This link carries a palletizer's elbow 1280 mm from its shoulder and swings from 42° behind upright to 85° ahead, in a dusty, splashed hall; 400 are needed a year. From the shoulder axis and the arm's middle plane (y to the left), a reducer at y = 180 drives it with up to 11 kN m through a 250 mm spigot and twelve M16 screws on a 200 mm circle, a 70 × 125 × 38 mm bearing with its outer face at y = −126 steadies it, and the next arm, 164 mm wide, turns at the top on 60 × 95 × 23 mm tapered bearings with inner faces at y = ±105. A crank outside the right bearing crosses to the middle behind the arm and swings up to 70° either way from square to it; buffers at y = 158, radius 218 mm, with their faces 25 mm beyond the lines 122° ahead and 147° behind upright, stop it 1° past its travel; an 18 mm cable bundle climbs to the elbow. From the crank's end, 500 mm out, a parallel rod runs behind the arm to the next arm's tail; a 50 mm high buffer halfway up this arm's back must stop the rod just past those 70°, before the loop of crank, rod and arms folds flat.

The arm needs stiffness, two different feet and a way for cables, so it is a hollow box in sand-cast ductile iron, with 14 mm walls and 3° of draft.

The foot is a fork. The left leg is 48 mm thick behind the reducer's face, for M16 threads 34 mm deep. The right leg is an eye round the bearing. The space between them and an opening in the right wall let the crank pass. Two lugs on the left hub meet the buffers.

At the top, a 172 mm slot leaves the next arm 4 mm on each side. A bulkhead under the slot closes the box against twist, with a hole for the cables. Two hand holes in the back, 100 × 80 mm, give access to the cable clamps. Even if the back wall were missing altogether there, 11 kN m would bend the rest with only about 31 MPa.

CAD program (CadQuery, mm):

```python
"""Lower arm."""

from math import acos, atan2, cos, hypot, pi, radians, sin, tan
import cadquery as cq

LOWER_ARM = 1280
RANGE_2 = (-42, 85)
STOCK, DRAFT, LEAD_IN = 4, 2, 0.6
HOUSING_FIT = 0.03
PILOT_PLAY = 0.02
PITCH = {3: 0.5, 4: 0.7, 5: 0.8, 6: 1, 8: 1.25, 10: 1.5, 12: 1.75, 16: 2, 18: 1, 20: 1.5, 24: 3}  # M18 and M20 are fine
CLEAR = {3: 3.2, 4: 4.5, 5: 5.5, 6: 6.6, 8: 9, 10: 11, 12: 13.5, 16: 17.5, 20: 24, 24: 28}
LEFT = (0, 1, 0)
AHEAD = (1, 0, 0)
BACK = (-1, 0, 0)
SIDES = (1, -1)  # left, right


def polar(r, angle):
    return r * cos(radians(angle)), r * sin(radians(angle))


def circle_of(d, count, start=0):
    return [polar(d / 2, start + 360 * k / count) for k in range(count)]


def facing(way, x=0, y=0, z=0):
    """The plane through a point that looks that way."""
    return cq.Plane((x, y, z), LEFT if abs(way[0]) == 1 else AHEAD, way)


def flank(side, y, x=0, z=0):
    """The plane that looks outward, y to the left (1) or right (-1) of the arm's middle."""
    return facing((0, side, 0), x, side * y, z)


CENTRE = [(0, 0)]


def outline(circles):
    """The sketch inside a belt that runs anticlockwise round circles (x, y, r)."""
    normals = [atan2(b[1] - a[1], b[0] - a[0]) - acos((a[2] - b[2]) / hypot(b[0] - a[0], b[1] - a[1])) for a, b in zip(circles, [*circles[1:], circles[0]])]
    arcs = []
    for k, (x, y, r) in enumerate(circles):
        turn = (normals[k] - normals[k - 1]) % (2 * pi)
        arcs.append([(x + r * cos(normals[k - 1] + turn * t), y + r * sin(normals[k - 1] + turn * t)) for t in (0, 0.5, 1)])
    sketch = cq.Sketch()
    for k, arc in enumerate(arcs):
        sketch = sketch.segment(arcs[k - 1][2], arc[0]).arc(*arc)
    return sketch.assemble().reset()


def shape(points):
    """The sketch inside corners (x, y), or (x, y, radius)."""
    sketch = cq.Sketch().polygon([p[:2] for p in [*points, points[0]]])
    for x, y, radius in (p for p in points if len(p) == 3):
        sketch = sketch.reset().vertices(cq.selectors.NearestToPointSelector((x, y, 0))).fillet(radius)
    return sketch.reset()


def turned(profile, plane=cq.Plane.XY()):
    """A profile of (radius, height) corners, revolved about the plane's normal."""
    section = cq.Plane(plane.origin, plane.xDir, -plane.yDir)
    return cq.Workplane(section).placeSketch(shape(profile)).revolve(360, (0, 0, 0), (0, 1, 0))


def boss(plane, d, length, edge=3, stock=STOCK, draft=DRAFT):
    """A cast boss that ends in the plane, with its machining stock, and widens toward its root."""
    return turned([(0, -length), (d / 2 + length * tan(radians(draft)), -length, edge), (d / 2, stock, edge), (0, stock)], plane)


def barrel(plane, d, half, edge):
    """A cast eye that is drafted both ways from the plane."""
    r = d / 2 - half * tan(radians(DRAFT))
    return turned([(0, -half), (r, -half, edge), (d / 2, 0), (r, half, edge), (0, half)], plane)


def prism(sketch, plane, z0, z1):
    return cq.Workplane(plane).workplane(offset=z0).placeSketch(sketch).extrude(z1 - z0)


def oblong(x0, x1, y0, y1, r):
    return shape([(x0, y0, r), (x1, y0, r), (x1, y1, r), (x0, y1, r)])


def smooth(rows, step=80):
    """Rows at even steps, on curves through the given ones that never overshoot them."""
    rates = [[(v - u) / (b[0] - a[0]) for u, v in zip(a, b)] for a, b in zip(rows, rows[1:])]
    slopes = [rates[0], *([2 * p * q / (p + q) if p * q > 0 else 0 for p, q in zip(a, b)] for a, b in zip(rates, rates[1:])), rates[-1]]
    count = round((rows[-1][0] - rows[0][0]) / step)
    for i in range(count + 1):
        x = rows[0][0] + (rows[-1][0] - rows[0][0]) * i / count
        k = max(j for j in range(len(rates)) if rows[j][0] <= x)
        h = rows[k + 1][0] - rows[k][0]
        t = (x - rows[k][0]) / h
        yield [(1 + 2 * t) * (1 - t) ** 2 * a + t * (1 - t) ** 2 * h * p + t * t * (3 - 2 * t) * b + t * t * (t - 1) * h * q
               for a, b, p, q in zip(rows[k], rows[k + 1], slopes[k], slopes[k + 1])]


def section_wire(points, z):
    """The outline of a shape at a height."""
    return shape(points).faces().val().outerWire().moved(cq.Location((0, 0, z)))


def lofted(rows, wall=0, draft=3):
    """A flowing body up through rows (z, x0, x1, y0, y1, corner radius), drafted from the middle of y; with a wall, its room."""
    sections = []
    for z, x0, x1, y0, y1, r in smooth(rows):
        x0, x1, y0, y1, r = x0 + wall, x1 - wall, y0 + wall, y1 - wall, r - wall / 2
        mid, lean = (y0 + y1) / 2, (y1 - y0) / 2 * tan(radians(draft))
        sections.append(section_wire([(x1, mid), (x1 - lean, y1, r), (x0 + lean, y1, r), (x0, mid), (x0 + lean, y0, r), (x1 - lean, y0, r)], z))
    return cq.Workplane(obj=cq.Solid.makeLoft(sections))


def seam(rows, start, end, width, height):
    """The bead that a lofted body carries on its parting line, along the x1 of its rows."""
    crest = [(z, x1) for z, _, x1, *_ in smooth(rows) if start <= z <= end]
    sections = [section_wire([(x - 4, -width / 2), (x + height, -width / 4), (x + height + 0.5, 0), (x + height, width / 4), (x - 4, width / 2)], z) for z, x in crest]
    return cq.Workplane(obj=cq.Solid.makeLoft(sections))


def drilled(kind, d, depth):
    """Diameter and depth of the drill for a hole."""
    if kind == "tap":
        return round(d - PITCH[d] + 0.01, 1), depth + 2 * PITCH[d]
    if kind == "ream":
        return d - (0.3 if d <= 13 else 0.5), depth + 2
    return CLEAR[d] if kind == "sink" else d, depth


def sunk(m):
    """Diameter of the countersink for an ISO 10642 screw."""
    return 2.24 * m


def seat(plane, d, depth=0, fit=False):
    """What a seat takes away, under the plane; without a depth, the stock above it."""
    r = d / 2
    wall = [(r, -LEAD_IN), (r + LEAD_IN, 0)] if fit else [(r, STOCK + 2)]
    return turned([(0, -depth), (r, -depth), *wall, (0, wall[-1][1])], plane)


def holes(plane, points, kind, size, deep):
    """What a pattern of holes takes away, under the plane."""
    r = size / 2
    d, depth = drilled(kind, size, deep)
    wall = {"drill": [(r, 1)], "sink": [(d / 2, (d - sunk(size)) / 2), (sunk(size) / 2 + 1, 1)]}.get(kind, [(d / 2, -deep), (r, -deep), (r, 1)])
    tool = turned([(0, -depth - d / 2 / tan(radians(59)) * (kind != "ream")), (d / 2, -depth), *wall, (0, 1)]).val()
    return cq.Workplane(plane).newObject([tool.moved(cq.Location(plane) * cq.Location((x, y, 0))) for x, y in points])


def cored(d):
    """The cast hole that is bored to d."""
    return d - 2 * STOCK


OUTPUT_D, OUTPUT_BOLTS = 250, (200, 12, 16)  # of the shoulder reducer
CRANK_BEARING_D, CRANK_BEARING_WIDTH = 125, 38
ELBOW_BEARING_D = 95
ELBOW_SEAL_D = 85
CLAMP_SCREWS = [(-24, 0), (24, 0)]
DOWEL_D, DOWEL_DEPTH = 12, 12

OUTPUT_Y = 180
BUFFER_R = 218
BUFFER_Y = 158
LUG_HALF = 25
LUG_TIP = 250
BUFFER_ANGLES, OVERTRAVEL = (122, -147), 1  # where the links' lugs meet the buffers, from upright
LUGS = [BUFFER_ANGLES[0] - OVERTRAVEL - RANGE_2[1], BUFFER_ANGLES[1] + OVERTRAVEL - RANGE_2[0]]
LOWER_ARM_ROWS = [(-50, -70, 140, -122, 122, 36), (130, -38, 212, -122, 122, 40), (280, -30, 210, -122, 122, 42), (440, -32, 197, -122, 122, 42),
                  (690, -44, 171, -123, 123, 42), (900, -62, 137, -124, 124, 38), (1140, -84, 72, -125, 125, 24), (LOWER_ARM, -82, 70, -125, 125, 18)]
LOWER_WALL, HEAD_D, HEAD_Y, HEAD_GAP = 14, 180, 131, 86
HEAD_SLOT = [(-130, 935), (48, 1040, 40), (48, 1120, 10), (130, 1120), (130, 1400), (-130, 1400)]
LOWER_ROOM = [(-200, 110), (300, 110), (300, 1075), (150, 1075), (-200, 868)]  # a bulkhead under the slot keeps the box stiff in twist
HARNESS_WAY = oblong(-28, 42, -42, 42, 30)
HUB_D, HUB_PILOT, HUB_HOLE, CRANK_HUB_T, FOOT_Y, FOOT_CLEAR = 340, 6, 40, 48, 62, 218
FOOT_ARCH = [(0, 40, 58), (0, 100, 52)]
FOOT_EYE_D, FOOT_EYE_IN, FOOT_EYE_OUT = 190, 80, 126
FOOT_LEGS = {1: [(0, FOOT_Y), (270, FOOT_Y, 200), (470, 112), (470, 150), (0, 150)], -1: [(0, FOOT_EYE_IN), (245, FOOT_EYE_IN, 100), (370, 112), (370, 150), (0, 150)]}
CRANK_WAY = [(-62, 166, 54), (-170, 150, 60)]
HAND_HOLES, HAND_HOLE = (395, 740), (50, 40)  # in the back, beside the cable clamps: heights, and half the size
ELBOW_SHOULDER = 105  # the elbow bearings stand on shoulders this far from the middle
ELBOW_STOP = facing(BACK, -70, 0, LOWER_ARM / 2)  # the parallel rod lands here before the loop folds
CLAMP_WALL = 20  # wall and pad under a cable clamp
LOWER_CLAMPS = [facing(BACK, x, 0, z) for x, z in ((-34, 480), (-55, 820))]


def stop_lug(angle, way):
    """A lug on the rim of the hub, with a gusset behind the face that meets its buffer."""
    profile = shape([(way * LUG_HALF, 140), (way * LUG_HALF, LUG_TIP, 4), (-way * LUG_HALF, LUG_TIP, 12), (-way * 80, 140)])
    return prism(profile, "XZ", -BUFFER_Y - LUG_HALF, -BUFFER_Y + LUG_HALF).rotate((0, 0, 0), (0, 1, 0), angle)


stop_pad = (
    cq.Workplane("XZ")
    .placeSketch(oblong(ELBOW_STOP.origin.x, -30, LOWER_ARM / 2 - 38, LOWER_ARM / 2 + 38, 6))
    .extrude(36, taper=DRAFT)
    .mirror("XZ", (0, 0, 0), union=True)
    .faces("<Y or >Y").edges().fillet(3)
)

lower_arm_skin = (
    lofted(LOWER_ARM_ROWS)
    .union(barrel(flank(1, 0, 0, LOWER_ARM), HEAD_D, HEAD_Y + STOCK, 10))
    .union(boss(flank(1, OUTPUT_Y + HUB_PILOT), HUB_D - 8, OUTPUT_Y + HUB_PILOT - FOOT_Y + 10, 6))
    .union(boss(flank(-1, FOOT_EYE_OUT), FOOT_EYE_D, FOOT_EYE_OUT - FOOT_EYE_IN + 10, 6))
    .union(stop_lug(LUGS[0], 1))
    .union(stop_lug(LUGS[1], -1))
    .union(stop_pad)
    .union(seam(LOWER_ARM_ROWS, 160, 1000, 16, 5))
)

lower_arm_room = (
    lofted(LOWER_ARM_ROWS, LOWER_WALL)
    .intersect(prism(shape(LOWER_ROOM), "XZ", -150, 150))
    .union(prism(HARNESS_WAY, "XY", 940, 1060))
)
for side, leg in FOOT_LEGS.items():
    lower_arm_room = lower_arm_room.cut(turned(leg, flank(side, 0)))
lower_arm_room = (
    lower_arm_room
    .union(turned([(0, -FOOT_EYE_IN), (FOOT_CLEAR, -FOOT_EYE_IN, 40), (FOOT_CLEAR, FOOT_Y, 50), (146, FOOT_Y), (138, 132, 25), (0, 132)], flank(1, 0)))
    .union(cq.Workplane(flank(-1, FOOT_EYE_IN - 10)).circle(cored(CRANK_BEARING_D) / 2).extrude(FOOT_EYE_OUT - FOOT_EYE_IN + 20))
    .union(prism(outline(CRANK_WAY), "XZ", 60, 150))
)
for z in HAND_HOLES:
    lower_arm_room = lower_arm_room.union(prism(oblong(-HAND_HOLE[0], HAND_HOLE[0], z - HAND_HOLE[1], z + HAND_HOLE[1], 36), "YZ", -80, 0))
lower_arm_room = (
    lower_arm_room
    .union(prism(outline(FOOT_ARCH), "YZ", 150, 240))
    .union(prism(shape(HEAD_SLOT), "XZ", -HEAD_GAP, HEAD_GAP))
    .union(cq.Workplane(flank(1, 0, 0, LOWER_ARM)).circle(cored(ELBOW_SEAL_D) / 2).extrude(HEAD_Y + 10, both=True))
)
for clamp in LOWER_CLAMPS:
    lower_arm_room = lower_arm_room.cut(prism(oblong(-38, 38, -16, 16, 8), clamp, -CLAMP_WALL, 0))

hub_rim, hub_face = flank(1, OUTPUT_Y + HUB_PILOT), flank(1, OUTPUT_Y)
foot_eye = flank(-1, FOOT_EYE_OUT)
ears = [flank(side, HEAD_Y, 0, LOWER_ARM) for side in SIDES]
zero_plane = cq.Plane(cq.Location((0, 0, 0), (0, 1, 0), LUGS[0]) * cq.Location((0, BUFFER_Y, LUG_TIP)))

LOWER_ARM_CUTS = [
    # Faces
    seat(hub_rim, HUB_D + 10),
    seat(foot_eye, FOOT_EYE_D + 8),
    *[seat(ear, HEAD_D + 4) for ear in ears],
    # Output pilot, centre hole and bearing seats
    seat(hub_rim, OUTPUT_D + PILOT_PLAY, HUB_PILOT, True),
    seat(hub_face, HUB_HOLE, CRANK_HUB_T + 1),
    seat(foot_eye, CRANK_BEARING_D - HOUSING_FIT, CRANK_BEARING_WIDTH, True),
    *[seat(ear, ELBOW_BEARING_D - HOUSING_FIT, HEAD_Y - ELBOW_SHOULDER, True) for ear in ears],
    *[seat(flank(side, ELBOW_SHOULDER, 0, LOWER_ARM), ELBOW_SEAL_D, 13, True) for side in SIDES],
    # Clamping hole
    holes(flank(1, BUFFER_Y + LUG_HALF), [polar(BUFFER_R - 4, LUGS[1] - 90)], "drill", 16, 2 * LUG_HALF + 1),
    # Output bolts; one dowel, between two of them, clocks the link
    holes(hub_face, circle_of(*OUTPUT_BOLTS[:2], 180 / OUTPUT_BOLTS[1]), "tap", OUTPUT_BOLTS[2], 34),
    holes(hub_face, [(OUTPUT_BOLTS[0] / 2, 0)], "ream", DOWEL_D, DOWEL_DEPTH),
    # Each axis has a zero hole on both of its links; a gauge with two pins enters them only at the axis's zero
    holes(zero_plane, CENTRE, "ream", 8, 10),
    # Clamp screws
    *[holes(clamp, CLAMP_SCREWS, "sink", 6, CLAMP_WALL + 1) for clamp in LOWER_CLAMPS],
    # Buffer stud
    holes(ELBOW_STOP, CENTRE, "tap", 10, 22),
    # Equipment thread
    holes(flank(-1, 122, 20, 290), CENTRE, "tap", 10, 14),
    # Elbow cover screws
    *[holes(ear, circle_of(120, 4, 45), "tap", 6, 14) for ear in ears],
]

result = lower_arm_skin.cut(lower_arm_room)
for cut in LOWER_ARM_CUTS:
    result = result.cut(cut)
```
